When a boat motor's housing tilts 90 degrees, this link must swing a pod cradle 90 degrees the other way. Take the housing's pivot as datum, x forward and z up in mm: the housing's pin moves over the top from (14, 14) to (-14, 14), and the cradle's pin moves under its own pivot at (260, 34) from (274, 20) to (246, 20); both pins have shoulders 7 across and 4 long, and the gap beside the wall is 7.4 wide, pin heads included. The link must clear a boss of radius 9.4 round the datum, a boss of radius 8.7 at (170, 15) with the housing upright, the cradle's hub of radius 8.5 round (260, 34), and a floor at z = -22 that ends at x = 100; it carries about 220 N when the stowed pod pounds, works in spray, and 6,000 are needed a year.

The two pins stay 260 mm apart, but a straight bar between them would run through the boss at (170, 15). The link therefore dips: its middle runs 24 mm deep below that boss, with 1.8 mm to spare, and its ends rise to the pins. Near the rear pin the lower edge is stepped up, because that stretch comes to lie over the pivot's boss once the housing is down.

The dip puts the web about 25 mm off the line of pull. At 220 N that bends it with 220 x 25 / 292 = 19 MPa, which 3.04 mm 316 sheet carries easily. The sheet also leaves about 1 mm of side play on the 4 mm shoulders.

The holes are 7.2 mm for free turning. A flat laser-cut outline needs no tool, and tumbling takes off the burrs.

The part in build123d (millimetres):

```python
"""Cradle link, drawn flat in side view: x forward, y up (the brief's z), the sheet's thickness along z.
The origin lies 140 ahead of the housing's pivot and 26 below it; the pivot, the brief's datum, is at PIVOT."""

import math
from build123d import *

CUT = Mode.SUBTRACT
PIVOT = (-140, 26)
BAR_T = 3.04
GUIDE_D = 7
CRADLE_PIVOT = (120, 60)
CRANK = 14
HOUSING_CRANK = (PIVOT[0] + CRANK, PIVOT[1] + CRANK)
CRADLE_CRANK = (CRADLE_PIVOT[0] + CRANK, CRADLE_PIVOT[1] - CRANK)


def outline(corners, inset=0.0):
    """A closed wire through corners (x, y, radius), given anticlockwise, moved inward by inset."""
    points, arcs = [Vector(*c[:2]) for c in corners], []
    for k, p in enumerate(points):
        u, v = (p - points[k - 1]).normalized(), (points[(k + 1) % len(points)] - p).normalized()
        half = math.atan2(u.cross(v).Z, u.dot(v)) / 2
        inward, way = Vector(-u.Y - v.Y, u.X + v.X).normalized(), math.copysign(1, half)
        r = max(corners[k][2] - way * inset, 0.5) if len(corners[k]) > 2 and corners[k][2] else 0
        p, reach = p + inward * (inset / math.cos(half)), r * math.tan(abs(half))
        arcs.append((p - u * reach, p + inward * (way * r * (1 / math.cos(half) - 1)), p + v * reach))
    edges = []
    for (a, middle, b), after in zip(arcs, arcs[1:] + arcs[:1]):
        edges += [Edge.make_three_point_arc(a, middle, b)] * ((b - a).length > 1e-6) if a != b else []
        edges += [Edge.make_line(b, after[0])] if (after[0] - b).length > 1e-6 else []
    return Wire(edges)


LINK_OUTLINE = [(-132.5, 33.5, 6), (-119, 33.5, 3), (-116, 36.6, 3), (-101, 36.6, 8), (-82, 6.5, 15), (88, 6.5, 15), (143.5, 42, 6), (137.5, 55, 6), (78, 30.5, 15), (-59, 30.5, 15), (-97, 48, 15), (-132.5, 46.5, 6)]
LINK_HOLES = [(at, GUIDE_D + 0.2) for at in (HOUSING_CRANK, CRADLE_CRANK)]
corners = LINK_OUTLINE
thick = BAR_T
holes = LINK_HOLES
slots = ()

with BuildPart() as part:
    with BuildSketch():
        add(Face(outline(corners)))
        for at, d in holes:
            with Locations(at):
                Circle(d / 2, mode=CUT)
        for a, b, width in slots:
            SlotCenterPoint(((a[0] + b[0]) / 2, (a[1] + b[1]) / 2), b, width, mode=CUT)
    extrude(amount=thick)

result = part.part
```
